Eight times along its way, a robot's harness is clamped to a flat steel bracket. One clamp design should serve all eight places, which makes 4,800 a year.

At each place the harness is wrapped in rubber to 43.4 across. It lies directly on the bracket. The clamp must press it down and stop it from sliding or turning, without a sharp edge on the rubber; in two places the harness twists half a turn each way just beyond the clamp. The wrap is 32 long between its raised ends. Every bracket has two M6 threads, 75 apart, level with the surface that the harness lies on and square to its run.

Expect pulls up to 100 N. Most of the clamps sit in the open, where dust and splashes reach them.

A saddle with two ears holds a round bundle against a flat face, and it can be bent from one strip. I use 2 mm S235, laser-cut, tumbled, bent on the brake and zinc-plated.

The inside is an arch of 21.5 radius on straight sides, 43 wide and 43 high. The wrap measures 43.4, so the rubber is squeezed a little once the ears touch the bracket. The ears also limit the squeeze: overtightened screws can't crush the cables.

The strip is 32 wide, the length of the wrap between its raised ends, and those ends keep the clamp from wandering along the harness. The laser leaves the strip's long edges sharp, just where they press on the rubber. So the blanks are tumbled before they are bent, until every edge is rounded to at least 0.3 mm. The model shows the edges square, and the rounding is a note to the shop.

Each ear has a 7 mm hole for its M6 screw, 37.5 from the middle. The half millimetre of play on each side takes up bending errors. Bends of 2 mm inside radius lead from the ears into the sides.

The model, in build123d:

```python
"""Sleeve clamp."""

import math
from collections import namedtuple
from functools import cache
from build123d import *

OFFSET = 235                # J3 to the forearm's axis
PITCH = {3: 0.5, 4: 0.7, 5: 0.8, 6: 1, 8: 1.25, 10: 1.5, 12: 1.75, 14: 2, 16: 2, 20: 2.5}
CUT = Mode.SUBTRACT


def polar(radius, angle, at=(0, 0)):
    return (at[0] + radius * math.cos(math.radians(angle)), at[1] + radius * math.sin(math.radians(angle)))


def plane(side, level, at=(0, 0)):
    """The face that looks toward side, at that coordinate. at: (y, z), (x, z) or (x, y)."""
    k = "XYZ".index(side[1])
    origin, normal = list(at), [0, 0, 0]
    origin.insert(k, level)
    normal[k] = int(side[0] + "1")
    return Plane(tuple(origin), x_dir=(0, 1, 0) if k == 0 else (1, 0, 0), z_dir=tuple(normal))


def outline(corners, on=Plane.XY):
    """A face through corners (u, v) or (u, v, radius)."""
    if sum(a[0] * b[1] - a[1] * b[0] for a, b in zip(corners, [*corners[1:], corners[0]])) < 0:
        corners = corners[::-1]
    face = Face(Wire.make_polygon([c[:2] for c in corners]))
    for u, v, radius in (c for c in corners if len(c) == 3 and c[2]):
        face = face.fillet_2d(radius, [face.vertices().sort_by_distance((u, v, 0))[0]])
    return on * face


def rect(u0, u1, v0, v1, radius=0):
    return [(u0, v0, radius), (u1, v0, radius), (u1, v1, radius), (u0, v1, radius)]


def section(axis, level, corners):
    return outline(corners, plane({"X": "+X", "Y": "-Y", "Z": "+Z"}[axis], level))


def prism(axis, start, end, corners):
    return Solid.extrude(section(axis, start, corners), plane("+" + axis, 0).z_dir * (end - start))


def rod(axis, start, end, d, at=(0, 0)):
    return Solid.make_cylinder(d / 2, abs(end - start), plane("+" + axis, min(start, end), at))


def shifted(spots, at):
    return [(u + at[0], v + at[1]) for u, v in spots]


SLEEVE_D, CLAMP_EAR = 43, 16
SLEEVE_EARS = SLEEVE_D / 2 + CLAMP_EAR
PANEL_SPOTS = [(y, z) for y in (-116, 0, 116) for z in (18, 156)]
BASE_BRACKET_SPOTS = [(80, -25), (80, 25)]
BRACKET_R, BRACKET_PITCH = 150, 24
UPPER_GUARD_AT, LOWER_GUARD_AT = 868, 135
UPPER_GUARD_SPOTS = [(x, UPPER_GUARD_AT + z) for x, z in ((-47, 17), (47, 17), (-12, 136))]
LOWER_GUARD_SPOTS = [(x, LOWER_GUARD_AT + z) for x, z in ((-30, 110), (48, 110))]
LEG_SPOTS = [(x, OFFSET + z) for x in (148, 180) for z in (-52, 52)]
USER_SPOTS = [(172, 45), (172, 80)]
LEAD_SPOTS = [(u, v) for u in (10, 38) for v in (-14, 14)]  # along and across the lead bracket's first leg
Sheet = namedtuple("Sheet", "t start legs bends sides holes windows foot", defaults=((), ()))
SHEET_CORNER, CLINCH_HOLE = 4, 8.7
UPPER_CLAMP, LOWER_CLAMP, ELBOW_CLAMP, TURRET_CLAMP_R = (77, 5), (16, 0), (59, 16), 225
AXIS_CLAMP = 26  # along the last leg of the two brackets that hold the harness on the J1 axis
RISER_START, RISER_SLANT, RISER_ANGLE = TURRET_CLAMP_R + 52, 265, 73
RISER_FOOT = RISER_START - polar(RISER_SLANT, RISER_ANGLE)[0] - 12 - SLEEVE_D / 2
POWER_SOCKET_AT, BOARD_AT, BATTERY_AT = (0, 50), (-18, 119), (84, 112)
ROUND_SOCKETS_AT, AIR_AT, EARTH_AT = [(89, 50), (-89, 50)], [(-84, 85), (-54, 85)], (42, 84)
POWER_SOCKET_SPOTS = [(s * 65, t * 16) for s in (1, -1) for t in (1, -1)]  # heavy-duty housing, size 24B
BOARD_SPOTS = [(s * 73, t * 18) for s in (1, -1) for t in (1, -1)] + [(0, 0)]
BATTERY_SPOTS = [(-14, 0), (14, 0)]
USER_SOCKET_AT, USER_AIR_AT = (24, -88), [(24, -36), (24, -60)]
TIE_BRIDGE = (124, 78)  # the sleeve is tied to the lead bracket between two slots
SHEETS = {
    "Sleeve clamp": Sheet(2, -SLEEVE_D / 2 - 25, [21, SLEEVE_D / 2 - 4, SLEEVE_D / 2 - 4, 21], [(90, 2), (-180, SLEEVE_D / 2), (90, 2)], (-16, 16),
                          [(0, 25 - CLAMP_EAR, 0, 7, 0), (3, CLAMP_EAR - 4, 0, 7, 0)]),
    "Upper guard": Sheet(3, 0, [154, 17], [(-20, 3)], (-88, 88),
                         [(0, z - UPPER_GUARD_AT, -x, 7, 0) for x, z in UPPER_GUARD_SPOTS] + [(0, UPPER_CLAMP[0], UPPER_CLAMP[1] + s * SLEEVE_EARS, CLINCH_HOLE, 0) for s in (1, -1)]
                         + [(0, 142, x, 5, PITCH[5]) for x, _ in UPPER_GUARD_SPOTS[:2]]),  # two spare threads
    "Lower guard": Sheet(3, 0, [150, 17], [(-20, 3)], (-88, 52),
                         [(0, z - LOWER_GUARD_AT, -x, 7, 0) for x, z in LOWER_GUARD_SPOTS] + [(0, LOWER_CLAMP[0], s * SLEEVE_EARS, CLINCH_HOLE, 0) for s in (1, -1)]),
    "Elbow bracket": Sheet(5, 0, [56, 14, 111, 11], [(60, 5), (-60, 5), (90, 7.5)], (-66, 80),
                           [(0, 192 - x, OFFSET - z, 7, 0) for x, z in LEG_SPOTS] + [(2, ELBOW_CLAMP[0] + s * SLEEVE_EARS, ELBOW_CLAMP[1], CLINCH_HOLE, 0) for s in (1, -1)],
                           [(2, rect(-100, 10, -39, 39, 10)), (2, rect(-100, 6, 66, 100, 3))]),
    "Turret bracket": Sheet(6, 0, [142], [], (-23, 23), [(0, 14, s * BRACKET_PITCH / 2, 9, 0) for s in (1, -1)] + [(0, TURRET_CLAMP_R - BRACKET_R + 14 + s * SLEEVE_EARS, 0, 6, 1) for s in (1, -1)]),
    "Riser bracket": Sheet(6, -RISER_START, [RISER_FOOT, RISER_SLANT, 46], [(RISER_ANGLE, 6), (90 - RISER_ANGLE, 6)], (-47, 47),
                           [hole for s in (1, -1) for hole in ((0, RISER_START - BRACKET_R, s * BRACKET_PITCH / 2, 9, 0), (0, RISER_START - TURRET_CLAMP_R + s * SLEEVE_EARS, 0, 6, 1),
                                                               (2, AXIS_CLAMP, s * SLEEVE_EARS, 6, 1))]),
    "Base bracket": Sheet(6, -94, [94 - 12 - SLEEVE_D / 2, 46], [(90, 6)], (-47, 47),
                          [(0, 94 - x, y, 9, 0) for x, y in BASE_BRACKET_SPOTS] + [(1, AXIS_CLAMP, s * SLEEVE_EARS, 6, 1) for s in (1, -1)]),
    "Socket bracket": Sheet(3, 0, [24, 42], [(90, 3)], (-108, -20),
                            [(0, 184 - x, -y, 7, 0) for x, y in USER_SPOTS] + [(1, *USER_SOCKET_AT, 25.4, 0)] + [(1, *at, 14, 1) for at in USER_AIR_AT]),
    # It reaches over the J4 motor, and its tail runs down behind the motors, inside the arch of the leads that are tied to it
    "Lead bracket": Sheet(5, 0, [196, 72, 112], [(-28, 5), (-54, 5)], (-10, 10), [(0, *at, 7, 0) for at in LEAD_SPOTS],
                          [(0, rect(u - 3, u + 3, TIE_BRIDGE[1] - 7, TIE_BRIDGE[1] + 7, 2.5)) for u in (TIE_BRIDGE[0] - 13, TIE_BRIDGE[0] + 13)],
                          [(0, -24, 4), (150, -24, 20), (178, -10), (178, 10), (147, 30, 20), (147, 92, 4), (101, 92, 4), (101, 24, 20), (0, 24, 4)]),
    "Connector plate": Sheet(4, 0, [252], [], (8, 166),
                             [(0, y + 126, z, d, pitch) for spots, d, pitch in ((PANEL_SPOTS, 7, 0), (shifted(POWER_SOCKET_SPOTS, POWER_SOCKET_AT), 4, 0.7), (ROUND_SOCKETS_AT, 20, 1), (AIR_AT, 14, 1), ([EARTH_AT], 6, 0),
                                                                                (shifted(BOARD_SPOTS, BOARD_AT) + shifted(BATTERY_SPOTS, BATTERY_AT), 3, 0.5)) for y, z in spots],
                             [(0, rect(126 - 56, 126 + 56, POWER_SOCKET_AT[1] - 18, POWER_SOCKET_AT[1] + 18, 3))]),
}


def legs_of(sheet):
    """The place of each leg's underside, at its start."""
    places = [Pos(sheet.start, 0, 0)]
    for length, (angle, radius) in zip(sheet.legs, sheet.bends):
        pivot = radius + sheet.t if angle > 0 else -radius
        places.append(places[-1] * Pos(length, 0, pivot) * Rot(0, -angle, 0) * Pos(0, 0, -pivot))
    return places


def folded(name):
    s = SHEETS[name]
    places = legs_of(s)
    with BuildPart() as piece:
        for k, (place, length) in enumerate(zip(places, s.legs)):
            first, last = SHEET_CORNER * (k == 0), SHEET_CORNER * (k == len(s.bends))
            extrude(place * outline([(0, s.sides[0], first), (length, s.sides[0], last), (length, s.sides[1], last), (0, s.sides[1], first)]), s.t)
            for angle, radius in s.bends[k:k + 1]:
                pivot = Axis((length, 0, radius + s.t if angle > 0 else -radius), (0, -math.copysign(1, angle), 0))
                add(place * Solid.revolve(section("X", length, rect(*s.sides, 0, s.t)), abs(angle), pivot))
        if s.foot:
            extrude(places[0] * outline(s.foot), s.t)
        add([places[leg] * rod("Z", -1, s.t + 1, d, (u, v)) for leg, u, v, d, _ in s.holes], mode=CUT)
        for leg, corners in s.windows:
            add(places[leg] * prism("Z", -40, s.t + 1, corners), mode=CUT)
    return piece.part


@cache
def make_sleeve_clamp():
    """Its blank is tumbled before it is bent, until every edge is rounded to at least 0.3"""
    return folded("Sleeve clamp")


result = make_sleeve_clamp()
```
